This part fixes a hub motor's axle to the chassis of an indoor robot, and carries the pivot of a sprung caster arm behind it. Measure from the wheel's axis.

- Axle: 16 mm, with level flats 14 mm apart and 30 mm long. A cap 46 mm long clamps it from above with two M6 screws, 15 mm ahead and behind.
- Chassis: its top face lies 13 mm below the axis. M6 screws come up through it 32 mm ahead and behind.
- Pivot: 46 mm behind, at axle height and parallel to it. It runs in two flanged polymer bushes, 12 mm outside and 10 mm long, pressed in from both sides; the flanges must end up 30 mm apart inside.

The wheel carries 370 N, 57 mm outboard of the carrier's middle, and the motor peaks at 18 N m. We need 600 a year, for dry indoor use.

The overhung wheel bends the joint with 370 N × 57 mm = 21 N m. Across half of a 30 mm foot that pulls 1.4 kN on two M6 screws, and the wheel's 370 N also lifts the carrier off the plate. They take the 1.8 kN easily. So a 30 mm square bar of 6061-T6, 100 mm long, is enough, and it is milled because the axle seat and pivot must stay parallel.

Ahead of the pivot the bar is cut down to axle height, so the cap can sit on it. The seat is 16.1 mm wide and 7 mm deep and takes the lower flat, which stops the axle turning; 6 mm of metal stays beneath. All four M6 threads are cut from below in one setting. Three run right through the 13 mm low part, and the rear one ends blind in the full height.

Round the 12 mm pivot bore the bar keeps its 30 mm height, with 7 mm under the bore and 8 mm behind it. Both mouths have a small lead-in for pressing the bushes.

The model, in FreeCAD:

```python
"""Wheel carrier. Holds the hub motor's axle, and behind it the caster arm's pivot; about the wheel's axis."""

import math
import FreeCAD as App
import Part
from FreeCAD import Vector

UP = Vector(0, 0, 1)
RIGHT = Vector(0, 1, 0)
SIDES = (-1, 1)
THREAD_PITCH = {3: 0.5, 4: 0.7, 5: 0.8, 6: 1.0, 8: 1.25}
END_CHAMFER = 0.5
WHEEL_R = 86
AXLE_D = 16
AXLE_FLATS = 14
CASTER_H = 68
PIVOT_X = 46
BUSH_D = 12
CARRIER_X = (-40, 60)
CARRIER_W = 30
CARRIER_H = 30
CARRIER_SCREW_X = 32
CAP_L = 46
CAP_SCREW_X = 15
AXLE_PLAY = 0.1
PLATE_T = 5
CHASSIS_Z = CASTER_H
CHASSIS_TOP = CHASSIS_Z + PLATE_T


def tan(angle):
    return math.tan(math.radians(angle))


def blind_hole(place, d, depth, way):
    """Drilled hole that ends in the drill's point."""
    drill = Part.makeCylinder(d / 2, depth, place, way)
    point = Part.makeCone(d / 2, 0, d / 2 / tan(59), place + way * depth, way)
    return drill.fuse(point)


def tapped_hole(place, m, depth, way):
    """Blind thread, drilled three pitches deeper."""
    drilled = blind_hole(place, m - THREAD_PITCH[m], depth + 3 * THREAD_PITCH[m], way)
    return drilled.fuse(Part.makeCylinder(m / 2, depth, place, way))


def block(x, y, z):
    """A box between two values on each axis."""
    return Part.makeBox(x[1] - x[0], y[1] - y[0], z[1] - z[0], Vector(x[0], y[0], z[0]))


CARRIER_FOOT, CARRIER_THREAD, CARRIER_STEP = CHASSIS_TOP - WHEEL_R, 15, CAP_L / 2 + 0.5
CARRIER_TAPS = [Vector(s * x, 0, CARRIER_FOOT) for s in SIDES for x in (CAP_SCREW_X, CARRIER_SCREW_X)]


def lead_in(place, d, way):
    return Part.makeCone(d / 2 + END_CHAMFER, d / 2 - END_CHAMFER, 2 * END_CHAMFER, place, way)


carrier = block(CARRIER_X, (-CARRIER_W / 2, CARRIER_W / 2), (CARRIER_FOOT, CARRIER_FOOT + CARRIER_H))
carrier = carrier.cut(block((CARRIER_X[0], CARRIER_STEP), (-CARRIER_W, CARRIER_W), (0, CARRIER_H)))
seat_x = (AXLE_D + AXLE_PLAY) / 2
carrier = carrier.cut(block((-seat_x, seat_x), (-CARRIER_W / 2, CARRIER_W / 2), (-AXLE_FLATS / 2, AXLE_FLATS / 2)))  # seat for the axle's flat
for tap in CARRIER_TAPS:
    carrier = carrier.cut(tapped_hole(tap, 6, CARRIER_THREAD, UP))
carrier = carrier.cut(Part.makeCylinder(BUSH_D / 2, CARRIER_W, Vector(PIVOT_X, -CARRIER_W / 2, 0), RIGHT))
for s in SIDES:
    carrier = carrier.cut(lead_in(Vector(PIVOT_X, s * CARRIER_W / 2, 0), BUSH_D, RIGHT * -s))

result = carrier.removeSplitter()
Part.show(result)
```
